This toothed sector swings a gripper finger through 58.4° and passes 5.7 N m from a hardened worm to an 8 mm shaft, to which a 3 mm cross pin ties it. From the shaft's axis, the worm's axis lies 24 mm away and square to the shaft; its single-start thread has a 20° pressure angle, 8 mm pitch radius, 8.8 mm tip radius, 2.51 mm lead and 1.06 mm thickness, and at the start of the swing a thread groove faces the sector on the line between the axes, with the cross pin square to that line. A fixed 2.97 mm stop pin stands 11.2 mm from the shaft towards the worm, the greased chamber is 12 mm wide with only 7.25 mm of room behind the shaft, and 300 are needed a year.

A lead of 2.51 mm on a 16 mm radius makes this part of a 40-tooth wheel. The swing covers 6.5 teeth. Nine teeth between ten gaps keep at least one pitch beyond the worm's centreline at either end.

Phosphor bronze runs well against the hardened worm. The blank is milled from flat stock, and the throat is cut on a dividing head. The teeth are hobbed, with the blank geared to the hob, as indexed cuts would not give the flanks that the turning worm needs. The hob has the worm's lead and pressure angle, but a tip radius of 8.96 mm and a thread 1.10 mm thick, for clearance and play. The throat wraps the teeth round the worm, so they bear along lines instead of points. The thin steel thread leaves room for bronze teeth 1.42 mm thick, with 0.04 mm of play.

The teeth are 10 mm wide and the hub 11.6 mm, which passes into the 12 mm chamber with 0.2 mm on each side. The boss has a radius of 7 mm to fit behind the shaft. The cross pin presses on its walls with up to about 70 MPa.

An arched slot, 3.4 mm wide, lets the stop pin act about 2° past each end of the swing.

CAD program (FreeCAD, mm):

```python
"""Right sector."""

import FreeCAD as App
import Part
from FreeCAD import Vector
from math import asin, atan, cos, degrees, hypot, pi, radians, sin, sqrt, tan

LEAD_IN = 0.4  # chamfer at bores, spigots and shaft ends
PIVOT_X = 24
LINK_L = 76
OPEN_ANGLE, STROKE = 48.5, 140
REACH_X = LINK_L * sin(radians(OPEN_ANGLE))
SWING = OPEN_ANGLE - degrees(asin((REACH_X - STROKE / 2) / LINK_L))
STOP_R, STOP_SLOT_W, OVERRUN = 11.2, 3.4, 1  # the sector's slot for the stop screw, on which the jaws are homed once, at 0.5 A
MODULE, TEETH, PRESSURE_ANGLE, BACKLASH = 0.8, 40, 20, 0.04  # 0.19 of play at a jaw
TOOTH_GAIN = 0.2  # the bronze teeth are this much thicker, the steel thread thinner
WHEEL_R = MODULE * TEETH / 2
WORM_R = PIVOT_X - WHEEL_R
WORM_LEAD = pi * MODULE
SECTOR_TEETH, SECTOR_W, SECTOR_BOSS_R, HUB_D, HUB_W = 9, 10, 7, 10.4, 11.6
SECTOR_R = WHEEL_R + 2 * MODULE  # over the rims beside the throat
SECTOR_HEEL_R, SECTOR_HEEL_ANGLE = 13, 15
SECTOR_BACK_ANGLE = 45  # from an end gap to where the back meets the boss, clear of the chamber's round corners at both stops
CROSS_PIN_D = 3
SHAFT_BEARING = (8, 16, 5)  # 688
DRIVE_PLAY = 0.02


def seat(d, depth):
    """A bore with its lead-in."""
    bore = Part.makeCylinder(d / 2, depth, Vector(0, 0, -depth / 2))
    upper = Part.makeCone(d / 2, d / 2 + LEAD_IN, LEAD_IN, Vector(0, 0, depth / 2 - LEAD_IN))
    lower = Part.makeCone(d / 2 + LEAD_IN, d / 2, LEAD_IN, Vector(0, 0, -depth / 2))
    return bore.multiFuse([upper, lower])


def polar(r, angle, z=0):
    return Vector(r * cos(radians(angle)), r * sin(radians(angle)), z)


def arc(start, middle, end):
    return Part.Arc(start, middle, end).toShape()


def spline(points):
    curve = Part.BSplineCurve()
    curve.interpolate(points)
    return curve.toShape()


def extrude_both(face, amount):
    return face.translated(Vector(0, 0, -amount)).extrude(Vector(0, 0, 2 * amount))


def gap_flank(z, side):
    """Points from the root outward: the flank that the worm's thread generates at z from the sector's middle, in the gap about +X."""
    rise, lean, tip = MODULE / 2, tan(radians(PRESSURE_ANGLE)), WORM_R + MODULE
    half, deepest = (WORM_LEAD / 2 - TOOTH_GAIN + BACKLASH) / 2, PIVOT_X - sqrt(tip**2 - z**2)
    thread = lambda r: rise * asin(z / r) + side * (half - (r - WORM_R) * lean)
    points = [Vector(PIVOT_X - sqrt((tip + 0.2 * MODULE) ** 2 - z**2), thread(tip), z)]
    for k in range(5):
        x = deepest + (SECTOR_R - deepest) * k / 4
        r = hypot(PIVOT_X - x, z)
        y = (WHEEL_R - x) / (rise * z / r**2 + side * lean * (PIVOT_X - x) / r)  # here the thread's normal meets the pitch line
        points.append(polar(hypot(x, y), degrees(atan(y / x) - (y - thread(r)) / WHEEL_R), z))
    return points


def tooth_gap(z):
    lower, upper = gap_flank(z, -1), gap_flank(z, 1)
    root = Part.makePolygon([upper[1], upper[0], lower[0], lower[1]])
    mouth = Part.makePolygon([lower[-1], Vector(SECTOR_R + 2 * MODULE, 0, z), upper[-1]])
    return Part.Wire(root.Edges + [spline(lower[1:])] + mouth.Edges + [spline(upper[:0:-1])])


def gap_angles(timing):
    return [timing + (k - 1.5) * 360 / TEETH for k in range(SECTOR_TEETH + 1)]


def sector_outline(timing):
    """The blank: a boss and an arc."""
    first, *_, last = gap_angles(timing)
    tip, rim = SECTOR_R, WHEEL_R - 2 * MODULE
    flank = [(tip, 0), (rim, 0), (SECTOR_HEEL_R, SECTOR_HEEL_ANGLE), (SECTOR_BOSS_R, SECTOR_BACK_ANGLE)]
    upper, lower = [polar(r, last + a) for r, a in flank], [polar(r, first - a) for r, a in flank]
    edges = [arc(lower[0], Vector(tip, 0, 0), upper[0])]
    edges += Part.makePolygon(upper).Edges
    edges.append(arc(upper[-1], Vector(-SECTOR_BOSS_R, 0, 0), lower[-1]))
    edges += Part.makePolygon(lower[::-1]).Edges
    return Part.Face(Part.Wire(edges))


def stop_slot():
    """The stop pin runs here."""
    start, end = -OVERRUN, SWING + OVERRUN
    middle, half = (start + end) / 2, STOP_SLOT_W / 2
    inner, outer = STOP_R - half, STOP_R + half
    return Part.Face(Part.Wire([
        arc(polar(outer, start), polar(outer, middle), polar(outer, end)),
        arc(polar(outer, end), polar(STOP_R, end) + polar(half, end + 90), polar(inner, end)),
        arc(polar(inner, end), polar(inner, middle), polar(inner, start)),
        arc(polar(inner, start), polar(STOP_R, start) + polar(half, start - 90), polar(outer, start)),
    ]))


timing = 0
origin, z_axis = Vector(0, 0, 0), Vector(0, 0, 1)

# it wraps round the worm, so that the flanks bear along lines
gap = Part.makeLoft([tooth_gap(k * HUB_W / 9) for k in range(-4, 5)], True, False, False, 8)

wheel = extrude_both(sector_outline(timing), SECTOR_W / 2)
throat = Part.makeTorus(PIVOT_X, WORM_R - MODULE).rotated(origin, z_axis, 180)
wheel = wheel.cut(throat)
wheel = wheel.fuse(Part.makeCylinder(HUB_D / 2, HUB_W, Vector(0, 0, -HUB_W / 2))).removeSplitter()
wheel = wheel.cut([gap.rotated(origin, z_axis, a) for a in gap_angles(timing)])
wheel = wheel.cut(extrude_both(stop_slot(), SECTOR_W))
wheel = wheel.cut(seat(SHAFT_BEARING[0] + DRIVE_PLAY, HUB_W))
wheel = wheel.cut(Part.makeCylinder(CROSS_PIN_D / 2, 4 * SECTOR_BOSS_R, Vector(0, 2 * SECTOR_BOSS_R, 0), Vector(0, -1, 0)))

result = wheel.removeSplitter()
Part.show(result)
```
